Behind the cross-beam of a steriliser's door lies a thin steel liner, which also carries the plastic door cover. Two upright stays hold this liner to the beam; design the stay. Heights count from the beam's middle, depths from the liner's front face.

- Beam: two structural steel bars, each 10 mm thick, from 32 to 42 mm above and below the middle. Their rear edges touch the liner's plane. A notch up to 22 mm wide and 7 mm deep may be cut into each.
- Liner: 1 mm sheet, held by M4 × 8 screws at heights of +88 and -88 mm, put in from the chamber side. No nut can be reached behind them.
- The liner must lie flat on stays and bars.
- Load: liner and cover together, under 2 kg, shared by four screws.
- Warm, damp air when the door opens.
- Yearly need: 4,000.

The liner's screws sit 46 mm beyond the bars and can't have nuts, so the stay has to reach past the beam and hold a thread. A plain flat bar does both.

I take 20 × 6 mm in S355, which welds readily to the structural steel bars. The 6 mm gives an M4 screw one and a half diameters of thread, enough for a load of about 5 N a screw. An 8 mm screw through the 1 mm sheet fills all of it.

The stay lies in notches 6 mm deep, flush with the bars' rear edges, so the liner rests on one plane.

At 200 mm long it leaves 10 mm of steel between each hole and the end. It is sawn to length, drilled and tapped, and has no bends. Plating follows once it is welded in, so the welds are covered against damp as well.

CAD program (CadQuery, mm):

```python
"""Liner stay."""

import cadquery as cq

STAY = (20, 6, 200)
STAY_HOLES = (-88, 88)

w, t, length = STAY
stay = (
    cq.Workplane("XZ")
    .rect(w, length)
    .extrude(t)
    .pushPoints([(0, z) for z in STAY_HOLES])
    .circle(4 / 2)
    .cutThruAll()
)

result = stay
```
